Two circuit boards, each 97 x 31.8 mm, lie with their solder sides facing, 2.0 mm apart. Soldered tails stand 0.5 out of each, so 1.0 is left between facing tail ends. We need insulation in that gap that holds 1,500 V and meets V-0.

From the middle of the boards, the outermost solder tails reach 46.8 each side. Rails of the metal case enter the gap at the four corners, from 47.65 outward. The case's end faces stand 0.15 beyond the boards' long edges. Nothing loads the piece and nothing moves. 20,000 a year, indoors.

With 1.0 mm between the tails and no load, a plain loose film will do: flame-retardant polycarbonate, 0.25 mm thick, cut on a steel-rule die. It leaves 0.75 of play between facing tails, so they cannot pinch it.

The width is 94.8. That covers the outermost tails by 0.6 and stays 0.25 short of the case's rails. The length is 31.8, the same as the boards, so the case's end faces keep the film in place and it needs no holes or glue. The 1,500 V is to be proved by test.

CAD program (CadQuery, mm):

```python
"""Insulating sheet."""

import cadquery as cq

FILM = (94.8, 31.8, 0.25)

result = cq.Workplane("XY").box(*FILM)
```
